Requirements for the outer of two plates that form a walking robot's shin. Datum: knee axis; x down the shin, z outward from its middle plane.

- Knee disc: face at z = 18, 20 across, four M3 threads on a 14 circle, 3 deep. The shin slides up onto it from below. The knee servo's parts near it reach z = 17.5.
- Ankle servo: axis at x = 78, tail end at x = 42.9, half-width 12.35, face at z = 14.5. Case holes for 2.2 tapping screws at (45.25, ±10.25). A cover with lead sockets, x = 52 to 66, 14 wide, stands out to z = 17.5.
- Spacer to the other plate: face at z = 14.5, M3 inserts at x = 20.5 and 29.5.
- The foot swings ±90° about the ankle. Its cheeks fill z = 19.5 to 22.5 and reach 43 from the ankle, measured 13 off the shin's line at full swing.
- The servo's lead must leave towards the knee, clear of the foot.
- Load: 0.9 N m in walking, 1.9 N m at stall.
- 200 a year.

The knee disc and the swinging foot want different thicknesses, so the plate is stepped. From the knee to x = 34 its outer face is at z = 22.5, which gives 4.5 mm on the disc: 3 mm under the screw heads, 1.5 mm of recess. That part ends 44 mm from the ankle, just beyond the foot's reach. Further down, two lobes stay at z = 19 and pass inside the cheeks with 0.5 mm to spare.

Round the knee the inner face is relieved to z = 18 to clear the servo. A half rim centres the disc and stops it as it slides in, and a bevel leads it there.

Two tapping screws alone would be a poor grip on the ankle servo. Lugs 3 mm high therefore enclose the corners of its tail, and a notch takes the upper end of its raised cover. A 9 mm groove leads the cable from the cover towards the knee, under the plate.

It is PLA, printed outer face down, so the layers lie in the plane in which the shin bends. Beyond x = 34 the plate then hangs 3.5 mm above the bed and needs support, which must be cleaned off fully, since the cheeks pass only 0.5 mm from that face.

CAD program (build123d, mm):

```python
"""Outer shin plate."""

from collections import namedtuple
from build123d import *

LINK = 78  # thigh and shin, axis to axis
SERVO_TAIL = 35.1
SERVO_SIDE = 12.35
SERVO_FACE = 14.5
PAD_FROM, PAD_TO, PAD_SIDE, PAD_TOP = 12, 26, 7, 17.5  # raised gear and socket covers
FAR = {1: 29, -1: 32.75}
CASE_HOLE_Y = 10.25
DISC_FACE = 18
DISC_CIRCLE = 14
RIM_D, RIM_BORE, RIM_H, LUG_H = 23.4, 20.2, 1.5, 3  # the rim that centres a link on a disc, and the lugs that take a servo's tail
PLATE = 4.5
PLAY = 0.2
LEAD_IN = 0.4
PLATE_OUT = DISC_FACE + PLATE
HUB_R, HUB_HOLE = 12, 5
Screw = namedtuple("Screw", "clear recess")
M3 = Screw(3.4, 6.2)
TAPPER = Screw(2.5, 4.6)
GRIP = 3
TAPPER_GRIP = 2
SHIN_HUB_R, LOBE_R, LOBE_X, LOBE_Y, SHIN_THICK, SHIN_SPACER_X = 13, 7.5, 47, 8, (16.5, 34), 25
LEAD_WAY_W, LEAD_WAY_TO = 9, 42  # groove for the ankle's leads, from its axis
SPACER_PITCH = 9
Z = Vector(0, 0, 1)
CUT, SIDES = Mode.SUBTRACT, (1, -1)


def at(origin, way=Z, across=None):
    """A place whose z points along way, and whose x along across."""
    return Plane(origin, x_dir=across, z_dir=way).location


def along(half):
    """The whole outline, from its half at +y."""
    return half + [(x, -y) for x, y in reversed(half)]


def span(half, middle=0):
    return middle - half, middle + half


def block(xs, ys, zs, mode=Mode.ADD):
    with Locations((sum(xs) / 2, sum(ys) / 2, sum(zs) / 2)):
        Box(abs(xs[1] - xs[0]), abs(ys[1] - ys[0]), abs(zs[1] - zs[0]), mode=mode)


def rounds(spots, d, height, mode=Mode.ADD):
    """A cylinder at each place, up its z or, with a negative height, down."""
    with Locations(*spots):
        Cylinder(d / 2, abs(height), align=(Align.CENTER, Align.CENTER, Align.MIN if height > 0 else Align.MAX), mode=mode)


def screw_holes(screws, kind, grip, sink=0):
    """Clearance under the heads of these screws, and a counterbore above."""
    rounds(screws, kind.clear, -grip, CUT)
    if sink:
        rounds(screws, kind.recess, sink, CUT)


def disc_screws(output, face=1):
    """The four screws in a servo's drive disc (face 1) or idler (-1)."""
    return [output * Rot(0, 0, a) * at((DISC_CIRCLE / 2, 0, face * (DISC_FACE + GRIP)), Z * face) for a in range(0, 360, 90)]


def case_screws(case, face, rows=None):
    """Screws into a servo's drive face (1) or rear (-1): the far row, unless others are named."""
    return [case * at((x, s * CASE_HOLE_Y, face * (SERVO_FACE + TAPPER_GRIP)), Z * face) for x in rows or (FAR[face],) for s in SIDES]


def plate_screws(case, face):
    """The far row of that face, in the frame of the plate that lies on it."""
    return case_screws(case, 1, (FAR[face],))


def disc_rim(output, face=1, arc=180):
    """Centres a link on a disc. A fork has only the half toward x, on which the disc stops."""
    with Locations(output * Pos(0, 0, face * (DISC_FACE - RIM_H / 2) - RIM_H / 2) * Rot(0, 0, -90)):
        Cylinder(RIM_D / 2, RIM_H, arc_size=arc, align=None)
        Cylinder(RIM_BORE / 2, RIM_H, align=None, mode=CUT)


def tail_pocket(case):
    """Cuts a servo's tail out of the lugs under a plate, with a lead-in."""
    length, width = 2 * SERVO_TAIL + PLAY, 2 * SERVO_SIDE + PLAY
    with BuildSketch(Plane(case * Pos(0, 0, SERVO_FACE - LUG_H))) as mouth:
        Rectangle(length + 2 * LEAD_IN, width + 2 * LEAD_IN)
    extrude(mouth.sketch, amount=LEAD_IN, taper=45, mode=CUT)
    with Locations(case):
        block(span(length / 2), span(width / 2), (0, SERVO_FACE), CUT)


def disc_seat(output, face=1, sink=PLATE - GRIP):
    """The holes of a link that lies on a servo's disc; the middle one reaches the disc's own screw."""
    screw_holes(disc_screws(output, face), M3, GRIP, sink)
    rounds([output * at((0, 0, face * DISC_FACE), Z * face)], HUB_HOLE, GRIP + sink, CUT)


def pad_notch(case, start=PAD_FROM - PLAY):
    """The room for a servo's raised covers, through both sides; it keys the servo."""
    with Locations(case):
        block((start, PAD_TO + PLAY), span(PAD_SIDE + PLAY), span(PLATE_OUT + 1), CUT)


def fork_lead_ins(output, way):
    """Bevels on the inner edges of a fork's two cheeks, where the discs slide in."""
    for face in SIDES:
        with Locations(output * Pos(0, 0, face * DISC_FACE) * way * Rot(0, 45, 0)):
            Box(0.9, 2 * HUB_R + 8, 0.9, mode=CUT)


UPPER, LOWER = Location(), Pos(LINK, 0, 0) * Rot(0, 0, 180)  # servos in a leg plate's frame
SKEW = Rot(0, 0, 45)
SHIN_SCREWS = [at((SHIN_SPACER_X + s * SPACER_PITCH / 2, 0, SERVO_FACE + GRIP)) for s in SIDES]
face = -1

lugs = (SERVO_FACE - LUG_H, SERVO_FACE)
with BuildPart() as plate:
    with BuildSketch(Plane.XY.offset(lugs[0])):
        Polygon(*along([(0, SHIN_HUB_R), (LOBE_X, SHIN_HUB_R), (LOBE_X + LOBE_R, LOBE_Y)]), align=None)
        with Locations((LOBE_X, LOBE_Y), (LOBE_X, -LOBE_Y)):
            Circle(LOBE_R)
    extrude(amount=LUG_H + PLATE)
    chamfer(plate.faces().sort_by(Axis.Z)[-1].edges(), 0.6)
    with BuildSketch(Plane.XY.offset(SERVO_FACE)):
        Circle(SHIN_HUB_R)
        Rectangle(SHIN_THICK[1], 2 * SHIN_HUB_R, align=(Align.MIN, Align.CENTER))
    extrude(amount=PLATE_OUT - SERVO_FACE)
    chamfer(plate.faces().sort_by(Axis.Z)[-1].edges(), 0.6)
    block((-SHIN_HUB_R, SHIN_THICK[0]), span(SHIN_HUB_R), (SERVO_FACE, DISC_FACE), CUT)
    for xs, half in (((0, LOBE_X - LOBE_R), LINK), ((0, LINK), LEAD_WAY_W / 2), ((LOBE_X + LUG_H, LINK), LINK)):  # leaves a lug round each corner of the servo's tail
        block(xs, span(half), lugs, CUT)
    tail_pocket(LOWER)
    pad_notch(LOWER)
    with Locations(LOWER):  # the ankle's lead passes under the plate, out of the foot's way
        block((PAD_TO, LINK - LOBE_X), span(LEAD_WAY_W / 2), (SERVO_FACE, PLATE_OUT), CUT)
        block((LINK - LOBE_X, LEAD_WAY_TO), span(LEAD_WAY_W / 2), (SERVO_FACE, PAD_TOP), CUT)
    fork_lead_ins(UPPER, Pos(-SHIN_HUB_R, 0, 0))
    disc_seat(SKEW)
    disc_rim(UPPER)
    screw_holes(plate_screws(LOWER, face), TAPPER, TAPPER_GRIP, 6)
    screw_holes(SHIN_SCREWS, M3, GRIP, 6)

result = plate.part
```
